- Two thin aluminium half shells of an aircraft body meet edge to edge in a horizontal plane, 0.15 mm apart. This part joins them from inside, over one quarter of the body, from one arm stub to the next.
- Inner faces, measured from the body's centre in that plane: the round body at 181 mm; the stubs, 90 degrees apart, 32.4 mm in radius at 240 mm out and 21.4 mm from 296 mm on, before these two corners are rounded to 199 and 61 mm radius. A round of 19 mm radius leads from each stub into the body.
- The body's wall also curves in height, at about 41 mm radius below the seam.
- A turned fitting sits in each stub: 37.4 mm across from 290 mm out, and widening to fill the stub from 301 mm.
- Load: 59 N of lift on each arm, which shears the seam.
- Needed: 600 a year.

The seam lies at the stub's neutral plane, where shear peaks: 59 / (3.14 x 21.7) = 0.9 N per mm of seam. A strip 12 mm wide gives each half nearly 6 mm of bond, so the glue carries about 0.15 MPa.

Width is limited by the curved wall behind it. A flat 12 mm strip touches the narrow stub with its edges and leaves a wedge of up to 0.9 mm for glue; at 20 mm the wedge would be 2.5 mm. Over its last 8 mm at each end the strip runs straight on while the stub's wall bends away: its edges lift by up to 0.6 mm, and the glue is up to 1.4 mm thick, so it must be a paste that fills this gap.

I laser cut the strip from 0.6 mm 5052-H32, the same gauge as a thin skin, and roll it along its length only: in along one stub, round the body and out along the next. It ends 298 mm out, short of where the fitting widens, and clears the fitting's tail by 0.8 mm.

The model, in CadQuery:

```python
"""Seam strip."""

import math
import cadquery as cq

GLUE = 0.1
DOME_TOP = 123
DOME_R = 206
SHOULDER_R = 52
BILGE_R = 42
DOME_Z = DOME_TOP - DOME_R
BODY_R = math.sqrt((DOME_R - SHOULDER_R) ** 2 - DOME_Z**2) + SHOULDER_R
BILGE_AT = BODY_R - BILGE_R
WALL = 0.6
STUB_R = 22
STUB = ((140, 36), (240, 33), (296, STUB_R))  # distance from the middle, radius
STUB_BENDS = (200, 60)
BLEND_R = 18
STRIP_T = 0.6
STRIP_W = 12
STRIP_ARC = 58
STRIP_END = 298


def sin(angle):
    return math.sin(math.radians(angle))


def cos(angle):
    return math.cos(math.radians(angle))


def seam_line():
    """The middle of a seam strip, whose edges touch the skin: in along the stub on x, round the body and out along the stub on y."""
    def inside(radius):
        return math.sqrt((radius - WALL - GLUE / 2) ** 2 - (STRIP_W / 2) ** 2) - STRIP_T / 2

    root, waist, neck = (cq.Vector(x, inside(r)) for x, r in STUB)
    body, start = BILGE_AT + inside(BILGE_R), 45 - STRIP_ARC / 2
    normal, middle = cq.Vector(cos(start), sin(start)), body / cos(STRIP_ARC / 2) * cos(45)
    blend = root + (waist - root) * ((body - root.dot(normal)) / (waist - root).dot(normal))
    half = [waist + (neck - waist) * ((STRIP_END - waist.x) / (neck.x - waist.x)), waist, blend]
    radii = [STUB_BENDS[0], BLEND_R + 1]
    points = [*half, cq.Vector(middle, middle), *[cq.Vector(at.y, at.x) for at in half[::-1]]]

    line = cq.Workplane("XY").moveTo(points[0].x, points[0].y)
    corners = zip(points, points[1:], points[2:], [*radii, body, *radii[::-1]])
    for before, corner, after, radius in corners:
        back, ahead = (before - corner).normalized(), (after - corner).normalized()
        setback = radius / math.tan(back.getAngle(ahead) / 2)
        bend_start, bend_end = corner + back * setback, corner + ahead * setback
        line = line.lineTo(bend_start.x, bend_start.y).tangentArcPoint(
            (bend_end.x, bend_end.y), relative=False
        )
    return line.lineTo(points[-1].x, points[-1].y).wire().val()


path = seam_line()
strip = (
    cq.Workplane(cq.Plane(origin=path.positionAt(0), xDir=(0, 0, 1), normal=path.tangentAt(0)))
    .rect(STRIP_W, STRIP_T)
    .sweep(path)
)

result = strip
```
